- Moves the drawtube of a telescope's focuser when a pinion turns.
- It lies on a flat along the drawtube. Datum: the inner of two M3 threaded holes in that flat; the other is 82 mm further out. The flat starts 4 mm inside the datum and ends 89 mm outside it.
- Pinion: brass, 18 teeth, module 0.5, 20°, 7.94 mm wide, its axis 7 mm above the flat. Over the travel it stands from 12 to 73 mm outside the datum.
- The rack runs in a channel 8.2 mm wide and 3.5 mm high. Only the inner screw's head has a deeper slot, whose end stops the travel.
- Force: up to 11 N along the tube.
- Must feel smooth and almost free of play.
- 3,000 a year, used in dew.

Free-cutting brass mills cleanly and does not rust, so the rack is sawn from brass bar, milled, drilled and tumbled.

It is 91 mm long, 7.94 mm wide like the pinion, and 3 mm thick, which leaves 0.5 mm under the channel's roof. With the pinion's axis 7 mm up and a pitch radius of 4.5 mm, the pitch line is 2.5 mm above the flat. The gaps are cut 0.625 mm below it and leave 1.9 mm of solid metal.

There are 43 gaps, from 9.7 to 75.7 mm, so the pinion has teeth beyond both ends of its travel. The gaps are only 0.04 mm wider than half the pitch, for little play.

The outer hole is countersunk, because a raised head would hit the roof. The inner one is plain: its screw's head must stand up to act as the stop.

The part in FreeCAD (millimetres):

```python
"""Gear rack. x is the distance from the drawtube's axis, z runs outward along it; the datum, the inner hole at the flat, is at x = 28.6, y = 0, z = 76."""

from math import pi, radians, tan

import FreeCAD as App
import Part
from FreeCAD import Vector

DRAW_FLAT = 28.6
MODULE = 0.5
BACKLASH = 0.04
GEAR_W = 7.94
GEAR_RACK_T = 3
PINION_Z = 147
GEAR_RACK_SPAN, GEAR_RACK_SCREWS, RACK_GAPS = (72, 163), (76, 158), range(-39, 4)
PITCH_X = DRAW_FLAT + GEAR_RACK_T - MODULE


def width(rise):
    """Half the width of a tooth gap at a height above the pitch line."""
    return (pi * MODULE / 2 + BACKLASH) / 2 + rise * tan(radians(20))


gaps = [
    (PITCH_X + rise * MODULE, PINION_Z + k * pi * MODULE + side * width(rise * MODULE))
    for k in RACK_GAPS
    for rise, side in ((1, -1), (-1.25, -1), (-1.25, 1), (1, 1))
]
outline = [
    (DRAW_FLAT, GEAR_RACK_SPAN[0]),
    (DRAW_FLAT + GEAR_RACK_T, GEAR_RACK_SPAN[0]),
    *gaps,
    (DRAW_FLAT + GEAR_RACK_T, GEAR_RACK_SPAN[1]),
    (DRAW_FLAT, GEAR_RACK_SPAN[1]),
]

points = [Vector(x, GEAR_W / 2, z) for x, z in outline]
rack = Part.Face(Part.makePolygon(points + points[:1])).extrude(Vector(0, -GEAR_W, 0))

# screw holes, drilled from the toothed side; the upper one is countersunk
inward = Vector(-1, 0, 0)
for z in GEAR_RACK_SCREWS:
    rack = rack.cut(Part.makeCylinder(3.4 / 2, 2 * GEAR_RACK_T, Vector(DRAW_FLAT + GEAR_RACK_T, 0, z), inward))
top = Vector(DRAW_FLAT + GEAR_RACK_T, 0, GEAR_RACK_SCREWS[1])
rack = rack.cut(Part.makeCone(6.8 / 2, 0, 6.8 / 2 / tan(radians(90 / 2)), top, inward))

result = rack
Part.show(result)
```
